A metering unit's electric actuator sits inside a round can. This part closes the can's upper end. Heights are from the can's end face, positive into the can.

- Can: Ø100 outside, Ø94 inside, with a sawn end. Two opposite clearance holes for M4 lie 5 mm from the end.
- Actuator: Ø72, on the can's axis, starting at 12 mm.
- Air must be able to pass as the actuator warms and cools.
- It must come off with a hand tool for service.
- It carries no load beyond handling.
- The hall is indoors and dry.
- Each machine has two, so 60 a year.

With no load to carry, the cap only has to fit, hold two screws and breathe. It is turned from 6061-T6 bar, and the holes follow in a jig.

A spigot Ø93.7 and 10 mm long slides into the can with 0.15 mm of play on the radius. Its wall is 6.85 mm thick, so the two M4 cross threads get nearly 7 mm of length without inserts. Inside that wall the cap is hollowed to Ø80 to save weight. The spigot ends 2 mm short of the actuator.

The top is 6 mm thick, with a Ø8 vent in the middle. The rim outside is Ø104, so it stands 2 mm beyond the can and hides the sawn edge. Its upper corner is bevelled by 2 mm.

CAD program (build123d, mm):

```python
"""Can cap. The can's end face is at z = 452 and z runs into the can, so the cap's top, at z = 440, is drawn downward."""

import functools
import math
from typing import NamedTuple
from build123d import *

class Holes(NamedTuple):
    """Like holes whose mouths look along way, in the face at that level. Points are on the other two axes, in the order x, y, z."""
    kind: str  # clear, tapped, reamed, drilled or bored
    way: str
    level: float
    points: list
    d: float
    depth: float
    through: bool = False
    sink: float = 0
    sink_d: float = 0


tapped, reamed, drilled, bored = (functools.partial(Holes, kind) for kind in ("tapped", "reamed", "drilled", "bored"))
PITCH = {3: 0.5, 4: 0.7, 5: 0.8, 6: 1, 8: 1.25, 10: 1.5, 12: 1.75, 16: 2, 20: 2.5}
CLEARANCE = {3: 3.4, 4: 4.5, 5: 5.5, 6: 6.6, 8: 9, 10: 11, 12: 13.5, 16: 17.5, 20: 22}
WAYS = {"+X": (1, 0, 0), "-X": (-1, 0, 0), "+Y": (0, 1, 0), "-Y": (0, -1, 0), "+Z": (0, 0, 1), "-Z": (0, 0, -1)}
CENTRE = [(0, 0)]
LEAD_IN = 0.5
DRILL_POINT = 0.3  # of the diameter
CAN_R, CAN_WALL, CAN_Z = 50, 3, (452, 606)
CAN_SPIGOT_R = CAN_R - CAN_WALL - 0.15
CAN_CAP = [(0, 440), (50, 440), (52, 442), (52, CAN_Z[0]), (CAN_SPIGOT_R, CAN_Z[0]), (CAN_SPIGOT_R, 462), (40, 462), (40, 446), (0, 446)]
CAN_VENT = drilled("-Z", CAN_CAP[0][1], CENTRE, 8, 6, True)
CAN_SCREW_Z = (457, 600)


def can_threads(z):
    return [tapped(way, level, [(0, z)], 4, 8, True) for way, level in (("+Y", CAN_SPIGOT_R), ("-Y", -CAN_SPIGOT_R))]


def facing(way, at=(0, 0, 0)):
    return Plane(at, x_dir=(0, 0, 1) if "X" in way else (1, 0, 0), z_dir=WAYS[way])


def mouths(holes):
    """A plane at each hole's mouth, looking out of it."""
    k = "XYZ".index(holes.way[1])
    return [facing(holes.way, (*point[:k], holes.level, *point[k:])) for point in holes.points]


def figure(points, plane=Plane.XY, inset=0, corner=0):
    """A sketch of lines and arcs."""
    with BuildSketch(plane) as sketch:
        with BuildLine():
            closed = list(points) + [points[0]] * (points[0] != points[-1])
            for before, point, after in zip(closed, closed[1:], closed[2:] + [None]):
                if len(point) == 3:
                    ThreePointArc(before, point[:2], after)
                elif len(before) == 2:
                    Line(before, point)
        make_face()
        if inset:
            offset(amount=-inset, kind=Kind.INTERSECTION)
        if corner:
            fillet(sketch.vertices(), corner)
    return sketch.sketch


def eased(points, size=LEAD_IN):
    """A turned section with its square outer corners chamfered."""
    corners = list(zip(points[-1:] + points[:-1], points, points[1:] + points[:1]))
    hand = math.copysign(1, sum(b[0] * c[1] - c[0] * b[1] for _, b, c in corners))
    section = []
    for a, b, c in corners:
        back, ahead = Vector(a[:2]) - Vector(b[:2]), Vector(c[:2]) - Vector(b[:2])
        square = len(a) == len(b) == len(c) == 2 and b[0] > 0 and hand * ahead.normalized().cross(back.normalized()).Z > 0.99
        if square and min(back.length, ahead.length) > 2.2 * size:
            section += [tuple(Vector(b) + way.normalized() * size)[:2] for way in (back, ahead)]
        else:
            section.append(b)
    return section


def turned(points, plane=Plane.XY, mode=Mode.ADD):
    """Revolves a section of (radius, height) points about the plane's normal."""
    revolve(figure(points, Plane(plane.origin, x_dir=plane.x_dir, z_dir=-plane.y_dir)), Axis(plane.origin, plane.z_dir), mode=mode)


def hole_section(holes):
    r, depth = (CLEARANCE[holes.d] if holes.kind == "clear" else holes.d) / 2, holes.depth
    mouth = [(holes.sink_d / 2, 0), (holes.sink_d / 2, -holes.sink), (r, -holes.sink)] if holes.sink else [(r, 0)]
    if holes.kind == "bored":
        mouth = [(r + LEAD_IN, 0), (r, -LEAD_IN)]
    floor = [(r, -depth), (0, -depth - DRILL_POINT * holes.d * (holes.kind == "drilled" and not holes.through))]
    if holes.kind in ("tapped", "reamed") and not holes.through:
        core, more = ((holes.d - PITCH[holes.d]) / 2, 3 * PITCH[holes.d]) if holes.kind == "tapped" else (round(holes.d) / 2 - 0.1, 0.5)
        floor = [(r, -depth), (core, -depth), (core, -depth - more), (0, -depth - more)]
    return [(0, 0), *mouth, *floor]


def cutters(*patterns):
    solids = []
    for holes in patterns:
        with BuildPart() as cutter:
            turned(hole_section(holes))
        solids += [mouth * cutter.solid() for mouth in mouths(holes)]
    return solids


def drill(*patterns):
    if patterns:
        add(cutters(*patterns), mode=Mode.SUBTRACT)


def make_turned(section, *patterns):
    with BuildPart() as piece:
        turned(eased(section))
        drill(*patterns)
    return piece.part


result = make_turned(CAN_CAP, CAN_VENT, *can_threads(CAN_SCREW_Z[0]))
```
